- Lets a sweeper's rear wheel run freely on a fixed axle. 300 a year.
- Measured from the tyre's middle plane, outboard positive.
- Wheel: a steel rim with an 80.4 mm centre bore and five 11 mm holes on a 112 circle. Its inner face seats at +12.
- Bearings: two sealed ball bearings 30 × 62 × 16, at 22–38 either side of zero. A 38 mm spacer fills the space between their inner rings.
- Room: inside the rim, 240 across; the fixed axle's flange starts at −55.
- Load: 5 kN upward, with 1.2 kN sideways at a radius of 190.
- Wheels are changed from outside, in the open.

The side force tips the hub with 228 N m. Over bearings 60 mm apart that is 3.8 kN each, plus 2.5 kN from the weight: 6.3 kN, against a static rating of about 11 kN for this bearing size.

Both seats are 62 mm and 16 deep, cut into the ends of a 76 mm long body. The 55 mm bore between them leaves a shoulder for each outer ring and clears the spacer.

The body is 80 mm outside, which leaves 9 mm of wall over the bearings and centres the rim. A 138 mm flange, 12 thick, ends exactly at the rim's seat. Its five holes are threaded M10, so a wheel comes off with bolts from outside and no loose nuts. It is turned from C45 and zinc plated.

CAD program (FreeCAD, mm):

```python
"""Wheel hub. z points outboard from the hub's inboard end, which is at -38 from the tyre's middle plane."""

import math
import FreeCAD as App
import Part
from FreeCAD import Vector

WHEEL_PCD = 112


def sin(a): return math.sin(math.radians(a))


def cos(a): return math.cos(math.radians(a))


def circle_of(d, count, start=0): return [(d / 2 * cos(start + 360 * k / count), d / 2 * sin(start + 360 * k / count)) for k in range(count)]


def holes(d, places, start, end):
    return [Part.makeCylinder(d / 2, end - start, Vector(x, y, start)) for x, y in places]


def spun(corners):
    """Revolves corners (r, z) about z."""
    points = [Vector(r, 0, z) for r, z in corners]
    face = Part.Face(Part.makePolygon(points + points[:1]))
    return face.revolve(Vector(0, 0, 0), Vector(0, 0, 1), 360)


def stepped(steps, inside=False, edge=1):
    """Contour (r, z) of steps (diameter, length) from z = 0, with a lead-in on each outer corner."""
    points, z, out = [], 0, -1 if inside else 1
    for k, (d, length) in enumerate(steps):
        for end, other, way in ((z, k - 1, 1), (z + length, k + 1, -1)):
            rise = (d - steps[other][0]) / 2 * out if 0 <= other < len(steps) else 2 * edge
            c = min(edge, rise / 2)
            points += [(d / 2 - out * c, end), (d / 2, end + way * c)][::way] if rise > 0 else [(d / 2, end)]
        z += length
    return points


def turned_piece(outer, bore, screw, places):
    piece = spun(stepped(outer) + stepped(bore, True, 0.5)[::-1])
    length = sum(s[1] for s in outer)
    return piece.cut(holes(screw, places, -1, length + 1))


WHEEL_HUB = [(80, 38), (138, 12), (80, 26)], [(62, 16), (55, 44), (62, 16)]

result = turned_piece(*WHEEL_HUB, 10, circle_of(WHEEL_PCD, 5, 90))
Part.show(result)
```
